Join a ball nut to a hollow rod inside a barrel. Datum: the nut flange's seating face, forward positive; angles from the barrel's keyway.

- Nut: body 34, 40 long; flange 57, with flats 40 apart at 40 and 220 degrees; M5 x 16 screws, 10.5 mm beyond the face, on a 45 circle at -80, -50, -20, 100, 130 and 160 degrees; grease hole on a 42 circle at 0. Its 20 mm screw passes through.
- Barrel: bore 60, keyway 8 wide to radius 31.9. Bronze key 24 x 7.9 x 6, round-ended.
- Guide band: 54 inside, 11.8 long, against the flange.
- Grease nipple 6 x 6, radial, at 43 mm and 0 degrees.
- Rod: 40 outside; mouth 32.1, 5 deep, then M32 x 1.5 to 19.
- A buffer, 44 to 56.8 across, stands at 50 mm at full stroke; stay 2 mm clear.
- 7.2 kN, 7.2 N m, 250 mm/s; air must pass.
- Indoors; 900 a year.

Everything that moves with the nut meets here, so the holes are placed round the nut's pattern. The piston is turned from 6061 to keep the moving mass down. The M5 screws get 10.5 mm of thread, over twice their diameter, as aluminium wants.

The nut's 34 H7 seat and the band's seat come from one chucking, so that the nut runs true in the barrel. The body is 59 across, 0.5 mm off the bore all round, and at 48 long it stops 2 mm short of the buffer. In front, a 32.05 pilot and an M32 x 1.5 nose carry the rod, which tightens against the shoulder.

The key is pressed into a closed seat 3.8 mm deep, so it can't walk out. From the nipple's hole a 4 mm way runs back to the nut's grease hole.

Two 5 mm holes let air past. At 250 mm/s about 630 cm³/s goes through 39 mm², or 16 m/s. A 3 mm side hole vents the rod.

The part in CadQuery (millimetres):

```python
"""Piston. The ball nut's flange seats on z = 0, the rod on the shoulder round the nose."""

import math
import cadquery as cq

STROKE = 150
OVERTRAVEL = 2  # from each end of the stroke to its buffer
RELIEF = 3  # width of the groove behind the nose's thread
LEAD_IN = 0.5
THREAD_CHAMFER = 1.1
PILOT_PLAY = 0.05  # of the lands that centre a threaded joint
BARREL_L = 273
JOINT_L = 15
KEYWAY_W = 8
VENT_FROM_END = 37
VENT_Z = BARREL_L - VENT_FROM_END
COLLAR_L = 15
BUFFER_SINK = 3
REAR_BUFFER_L = 18
SEAT_FRONT = COLLAR_L + JOINT_L
NUT_D = 34
NUT_FLANGE_T = 11
NUT_CIRCLE = 45
NUT_ANGLES = (-30, 0, 30, 150, 180, 210)
GREASE_WAY_D, GREASE_CIRCLE, GREASE_ANGLE = 4, 42, 50  # the grease hole in the flange's seating face
NUT_Z = SEAT_FRONT - BUFFER_SINK + REAR_BUFFER_L + OVERTRAVEL  # at zero stroke
PISTON_D, PISTON_L, PISTON_BORE, NUT_SEAT_L, BAND_SEAT_L = 59, 48, 22, 41, 12
NOSE_L, NOSE_PILOT_L = 18, 3  # the rod screws onto this nose
PISTON_TAP_DEPTH, PISTON_DRILL_DEPTH = 12, 14.5
BYPASS_D, BYPASS_CIRCLE, PISTON_VENT_D, PISTON_VENT_Z = 5, 45.6, 3, 44.5  # air passes the piston, and leaves the rod's bore
GUIDE_BAND_BORE = 54
BAND_PLAY = 0.02
KEY_L, KEY_H, KEY_PLAY, KEY_PRESS, KEY_FLOOR, KEY_Z = 24, 6, 0.1, 0.05, 25.7, 26  # round-ended, so that it finds the keyway
NIPPLE_D = 6
NIPPLE_HOLE_DEPTH = 7.5
PISTON_Z = NUT_Z + NUT_FLANGE_T
NIPPLE_Z = COLLAR_L + VENT_Z - STROKE - PISTON_Z  # at full stroke it lies under the hole in the barrel through which it is greased
BAND_SEAT_D = GUIDE_BAND_BORE - BAND_PLAY
ROD_THREAD, ROD_MOUTH_D, NECK_D = 32, 32.1, 29.8  # the nose's thread, the rod's mouth, and the groove behind the thread


def polar(circle, angles):
    return [(circle / 2 * math.cos(math.radians(a)), circle / 2 * math.sin(math.radians(a))) for a in angles]


NUT_SCREWS = polar(NUT_CIRCLE, [a - GREASE_ANGLE for a in NUT_ANGLES])  # on the piston, whose key and grease way lie towards +X
BYPASSES = polar(BYPASS_CIRCLE, (90 - GREASE_ANGLE, 270 - GREASE_ANGLE))  # beside the flats of the nut's flange


def section(*corners):
    """Half section of a round piece, from corners given as (diameter, z)."""
    return cq.Workplane("XZ").polyline([(d / 2, z) for d, z in corners]).close()


def key_seat():
    return (
        cq.Workplane("YZ", origin=(KEY_FLOOR, 0, KEY_Z))
        .slot2D(KEY_L - KEY_PRESS, KEYWAY_W - KEY_PLAY - KEY_PRESS, 90)
        .extrude(KEY_H)
    )


pilot, neck, tip = ROD_MOUTH_D - PILOT_PLAY, PISTON_L + NOSE_PILOT_L, PISTON_L + NOSE_L
piston = (
    section((NUT_D, 0), (BAND_SEAT_D, 0), (BAND_SEAT_D, BAND_SEAT_L), (PISTON_D, BAND_SEAT_L), (PISTON_D, PISTON_L), (pilot, PISTON_L), (pilot, neck), (NECK_D, neck), (NECK_D, neck + RELIEF),
            (ROD_THREAD, neck + RELIEF), (ROD_THREAD, tip), (PISTON_BORE, tip), (PISTON_BORE, NUT_SEAT_L), (NUT_D, NUT_SEAT_L))
    .revolve(360, (0, 0), (0, 1))
    .faces("<Z").edges().chamfer(LEAD_IN)
    .edges("%CIRCLE").edges(cq.selectors.RadiusNthSelector(-1)).edges(">Z").chamfer(LEAD_IN)
    .faces(">Z").edges(cq.selectors.RadiusNthSelector(0)).chamfer(LEAD_IN)
    .faces(">Z").edges(cq.selectors.RadiusNthSelector(-1)).chamfer(THREAD_CHAMFER)
)
piston = (
    piston
    .cut(cq.Workplane("XY").pushPoints(NUT_SCREWS).circle(5 / 2).extrude(PISTON_TAP_DEPTH))  # M5
    .cut(cq.Workplane("XY").pushPoints(NUT_SCREWS).circle(4.2 / 2).extrude(PISTON_DRILL_DEPTH))
    .cut(cq.Workplane("XY").pushPoints(BYPASSES).circle(BYPASS_D / 2).extrude(tip))
    .cut(key_seat())
    # grease way from the nipple to the nut
    .cut(cq.Workplane("XY").center(GREASE_CIRCLE / 2, 0).circle(GREASE_WAY_D / 2).extrude(NIPPLE_Z))
    .cut(cq.Workplane("YZ", origin=(PISTON_D / 2, 0, NIPPLE_Z)).circle(NIPPLE_D / 2).extrude(-NIPPLE_HOLE_DEPTH))
    .cut(cq.Workplane("YZ", origin=(0, 0, PISTON_VENT_Z)).circle(PISTON_VENT_D / 2).extrude(-PISTON_D))
)

result = piston
```
